Fitters reach the cables inside a robot's hollow swinging arm through a window, and this part covers it against dust and weld spatter. The window measures 104 × 42 mm with 14 mm corners and lies in the middle of a milled pad of about 146 × 76 mm. From the window's centre, four M4 threads stand at ±60 mm along the arm and ±26 mm across it, 9.5 mm deep. A soft gasket 1 mm thick goes between, squeezed to 0.8 mm. The cover rides on the moving arm, so it should weigh less than 100 g. It comes off now and then for service. Yearly need: 1,000.

The weight limit picks the material. At 140 × 70 × 2 mm this plate weighs 52 g in aluminium; the same plate in steel would weigh about 150 g and miss the 100 g.

5052-H32 sheet is laser cut, tumbled to take off the sharp edges that a fitter would handle, and painted. The part stays flat, so it needs no tool of its own.

The outline overlaps the window by 18 mm at the ends and 14 mm along the sides. That leaves room for the gasket and the screws on one band, and still stays inside the pad. Screw centres are 10 mm and 9 mm from the edges, so a 7 mm head sits wholly on metal. The holes are Ø4.5 for M4, and the 10 mm corners leave nothing to catch a sleeve or a hose.

The part in CadQuery (millimetres):

```python
"""Arm hatch."""

import cadquery as cq

CLEARANCE = {3: 3.4, 4: 4.5, 5: 5.5, 6: 6.6, 8: 9, 10: 11, 12: 13.5, 16: 18}  # ISO 273 medium


def corners(x, y):
    return [(x, y), (-x, y), (-x, -y), (x, -y)]


HATCH = (140, 70)
HATCH_SHEET = 2

bolts = corners(60, 26)
bolt = 4

result = (
    cq.Workplane("XY")
    .box(*HATCH, HATCH_SHEET, centered=(True, True, False))
    .edges("|Z")
    .fillet(10)
    .faces(">Z")
    .workplane(origin=(0, 0, HATCH_SHEET))
    .pushPoints(bolts)
    .hole(CLEARANCE[bolt])
)
```
